Joins a servo motor to a strain wave reducer in a robot's elbow and closes the grease room between them. Datum: the common axis.
- Reducer: its fixed ring is 61.98 mm outside and 43.4 mm inside, with four M3 threads on a 54 mm circle and a flat end face.
- Motor: 40 mm square, 30 mm spigot 2.5 mm high, two M4 screws on a 46 mm circle, 25 mm shaft with an oil seal.
- The shaft's end must stand 11 mm inside the reducer, past its end face. The input hub, 25 mm across, reaches 4 mm out of it.
- The motor is fitted first; the M3 screws are then driven from the motor's side.
- Both axes in line within a few hundredths of a millimetre
- Load: a 0.6 kg motor and about 1 N m
- A neighbouring plate passes 36 mm from the axis.
- No grease may leak. 3,650 a year.

Alignment and sealing rule this part, and both come from round features on one axis, so I turn it from 6061 bar and drill it on a mill.

A 25 mm shaft that must enter the reducer by 11 mm leaves 14 mm for the flange. On the reducer's side a lip 2 mm high fits over the fixed ring; on the other, a bore takes the motor's spigot. The ring has 0.04 mm of play in the flange and the spigot 0.02 mm, which lets the axes part by 0.03 mm at most. The bore clears the hub.

The four M3 screws lie outside the motor's square, turned 22.5° from its sides, so a key reaches them with the motor on. Their heads are sunk 3.5 mm. The outside is 68 mm, 2 mm inside the neighbouring plate.

One O-ring groove, 1.2 mm deep, seals the reducer's face, and a smaller one the spigot. The M4 holes end 1.9 mm short of the first groove, so grease can't escape along the threads.

The model, in CadQuery:

```python
"""Elbow flange."""

import math
import cadquery as cq


def slope(angle):
    return math.tan(math.radians(angle))


def polar(r, angle):
    return r * math.cos(math.radians(angle)), r * math.sin(math.radians(angle))


def circle_of(r, count, first=0):
    return [polar(r, first + 360 * k / count) for k in range(count)]


def turned(*points):
    """The solid that the half section (r, z) sweeps about z."""
    return cq.Workplane("XZ").polyline(points).close().revolve(360, (0, 0, 0), (0, 1, 0))


def ring(inner, outer, z0, z1):
    return turned((inner, z0), (outer, z0), (outer, z1), (inner, z1))


PITCH = {3: 0.5, 4: 0.7, 5: 0.8, 10: 1.5}
CLEARANCE = {3: 3.4, 4: 4.5, 5: 5.5}
COUNTERBORE = {3: 6, 4: 7.5}
LEAD_IN, EDGE = 0.5, 0.3
FIT = 0.02  # what each seat is bored over its nominal 62 or 30 mm


def drill_depth(m, depth):
    return depth + 2 * PITCH[m]


def tapped(m, depth):
    """A blind thread with the rest of its drilled hole, from z = 0 down."""
    core, end = (m - PITCH[m]) / 2, drill_depth(m, depth)
    return turned((0, 0), (m / 2, 0), (m / 2, -depth), (core, -depth), (core, -end), (0, -end - core / slope(59)))


GEAR_17 = dict(body=62, inner_circle=54)
CORD = 1.5
GROOVE_W = 2
GROOVE_DEPTH = 1.2
SPIGOT_GROOVE_W = 1.35
SPIGOT_GROOVE_DEPTH = 0.8
MOTOR_40 = dict(spigot=30, holes=circle_of(23, 2, 135))
FLANGE_T, FLANGE_LIP, FLANGE_SUNK, FLANGE_THREAD = 14, 2, 3.5, 8.5
FLANGE_2 = dict(d=68, gear=GEAR_17, motor=MOTOR_40, seal=45, screws=circle_of(GEAR_17["inner_circle"] / 2, 4, 22.5))


def flange_section(f):
    """Half section of a motor flange: the reducer sits on z = 0, inside the lip, and the motor on the other face."""
    r, seat, spigot = f["d"] / 2, (f["gear"]["body"] + FIT) / 2, (f["motor"]["spigot"] + FIT) / 2
    floor = SPIGOT_GROOVE_DEPTH - FLANGE_T
    return [(spigot, -EDGE), (spigot + EDGE, 0), (seat, 0), (seat, FLANGE_LIP - LEAD_IN), (seat + LEAD_IN, FLANGE_LIP),
            (r - EDGE, FLANGE_LIP), (r, FLANGE_LIP - EDGE),
            (r, EDGE - FLANGE_T), (r - EDGE, -FLANGE_T), (spigot + SPIGOT_GROOVE_W, -FLANGE_T), (spigot + SPIGOT_GROOVE_W, floor),
            (spigot + 0.2, floor), (spigot, floor + 0.2)]


def groove_walls(seal):
    return (seal + CORD - GROOVE_W) / 2, (seal + CORD + GROOVE_W) / 2


f = FLANGE_2
motor_face = cq.Workplane(cq.Plane(origin=(0, 0, -FLANGE_T), xDir=(1, 0, 0), normal=(0, 0, -1)))
thread = tapped(4, FLANGE_THREAD).val()

flange = (
    turned(*flange_section(f))
    .cut(ring(*groove_walls(f["seal"]), -GROOVE_DEPTH, 0))
    .copyWorkplane(motor_face)
    .pushPoints([(x, -y) for x, y in f["screws"]])
    .cboreHole(CLEARANCE[3], COUNTERBORE[3], FLANGE_SUNK, FLANGE_T)
    .copyWorkplane(motor_face)
    .pushPoints([(x, -y) for x, y in f["motor"]["holes"]])
    .cutEach(lambda loc: thread.moved(loc), True)
)

result = flange
```
